A child doses salt water into a toy by turning a small wheel on its back, one click for each dose.
- Spindle: 4.9 mm in diameter with two flats 3.6 mm apart. It stands up from a shoulder 0.2 mm above the pump cover's face to a height of 5.2 mm.
- Click: a springy pip on the cover, 4.7 to 5.7 mm from the spindle's axis, 1.8 mm wide at its base and 0.75 mm high. The wheel must give it 24 stops a turn.
- The cover's face is flat around the spindle, and fingers need room above it.
- Hand torque: up to 0.2 N m.
- The child pushes the wheel on, without tools or glue, with less than 80 N.
- Wet fingers are normal.

The order is for 60,000 wheels a year.

Wet fingers need something to push against. The rim carries four knobs that reach 15.5 mm from the axis, where 0.2 N m takes only 13 N. Four round spokes rise at 30 degrees from hub to rim, which puts the rim's underside about 6 mm above the cover and leaves room for fingertips.

The hub has a blind socket with two flats to match the spindle. A full press fit would vary too much with moulding tolerance for a child's push. The socket is therefore 0.06 mm loose, and bands only 0.2 mm wide stand in 0.09 mm past the fit and crush. I estimate 64 N to push it on, still to be tried.

Twenty-four V-notches, 0.55 mm deep, are moulded in the hub's underside over the pip, so no separate ratchet is needed. The wheel is injection moulded in ABS, with a ring sunk in the hub's outer face.

The part in CadQuery (millimetres):

```python
"""Handwheel."""

import cadquery as cq

CRUSH = 0.09
CRUSH_BAND = 0.2
CLICKS = 24
SPINDLE_D = 5
SPINDLE_FLATS = 3.6
SPINDLE_TOP = 20.1
HOUSING_TOP = 14.9
CLICK_R = 4.8
HANDWHEEL_R = 11.2
HANDWHEEL_Y = 22.4
HANDWHEEL_TURN = 20
CLICK_NOTCH = 0.55
SPOKE_RISE, WHEEL_SPOKES = 30, 4


def spindle_flats(start, end, grow=0):
    """The spindle's end, whose two flats carry the handwheel's torque."""
    plane = cq.Workplane("XY", origin=(0, 0, start))
    flats = plane.rect(SPINDLE_FLATS + grow, 2 * SPINDLE_D).extrude(end - start)
    return plane.circle((SPINDLE_D - 0.1 + grow) / 2).extrude(end - start).intersect(flats)


def make_handwheel():
    """z runs out of the toy's back along the spindle's axis; the pump cover's face lies at z = 14.9 (HOUSING_TOP)."""
    base, hub = HOUSING_TOP + 0.2, CLICK_R + 0.65
    hub_profile = (
        cq.Sketch()
        .polygon([(0, base), (hub - 0.06, base), (hub, HANDWHEEL_Y - 1.1), (0, HANDWHEEL_Y - 0.6), (0, base)])
        .vertices(">X")
        .fillet(1)
        .reset()
    )
    wheel = cq.Workplane("XZ").placeSketch(hub_profile).revolve(360, (0, 0, 0), (0, 1, 0))

    rim_profile = (
        cq.Sketch()
        .push([(HANDWHEEL_R - 0.1, HANDWHEEL_Y)])
        .rect(3, 3.2)
        .reset()
        .vertices()
        .fillet(1.4)
        .reset()
        .push([(HANDWHEEL_R + 0.65, HANDWHEEL_Y)])
        .slot(1.3, 1.2)
        .reset()
        .clean()
    )
    wheel = wheel.union(cq.Workplane("XZ").placeSketch(rim_profile).revolve(360, (0, 0, 0), (0, 1, 0)))

    spoke = (
        cq.Workplane("YZ")
        .workplane(offset=-7.8)
        .circle(2.3 / 2)
        .extrude(7.8 + 0.4)
        .rotate((0, 0, 0), (0, 1, 0), -SPOKE_RISE)
        .translate((HANDWHEEL_R - 1, 0, HANDWHEEL_Y))
    )
    knob_start, knob_end = HANDWHEEL_R + 0.5, HANDWHEEL_R + 4.3
    knob_profile = (
        cq.Sketch()
        .polygon([(knob_start, 0), (knob_end, 0), (knob_end, 1.3), (knob_start, 1.1), (knob_start, 0)])
        .vertices(">Y")
        .fillet(1.1)
        .reset()
    )
    knob = (
        cq.Workplane("XZ", origin=(0, 0, HANDWHEEL_Y))
        .placeSketch(knob_profile)
        .revolve(360, (0, 0, 0), (1, 0, 0))
    )
    for part in (spoke, knob):
        for k in range(WHEEL_SPOKES):
            wheel = wheel.union(part.rotate((0, 0, 0), (0, 0, 1), HANDWHEEL_TURN + 360 * k / WHEEL_SPOKES))

    # a blind socket, with two bands that crush on each of the spindle's flats, and one on each end
    top = SPINDLE_TOP + 0.2
    plane = cq.Workplane("XY", origin=(0, 0, base))
    end_bands = plane.rect(CRUSH_BAND, 2 * hub).extrude(top - base)
    flat_bands = plane.pushPoints([(0, -1), (0, 1)]).rect(2 * hub, CRUSH_BAND).extrude(top - base)
    socket = (
        spindle_flats(base, top, 0.06)
        .cut(end_bands)
        .cut(flat_bands)
        .union(spindle_flats(base, top, -CRUSH))
    )
    wheel = wheel.cut(socket)

    # a ring sunk into the hub's face
    ring = cq.Workplane("XY", origin=(0, 0, HANDWHEEL_Y - 1.35)).circle(4).circle(3).extrude(1.35)
    wheel = wheel.cut(ring)

    # notches for the click, one for each drop
    notch = (
        cq.Workplane("YZ")
        .workplane(offset=CLICK_R - 0.3)
        .polyline([(-CLICK_NOTCH, base), (CLICK_NOTCH, base), (0, base + CLICK_NOTCH)])
        .close()
        .extrude(hub + 1 - (CLICK_R - 0.3))
    )
    for k in range(CLICKS):
        wheel = wheel.cut(notch.rotate((0, 0, 0), (0, 0, 1), 360 * k / CLICKS))
    return wheel


result = make_handwheel()
```
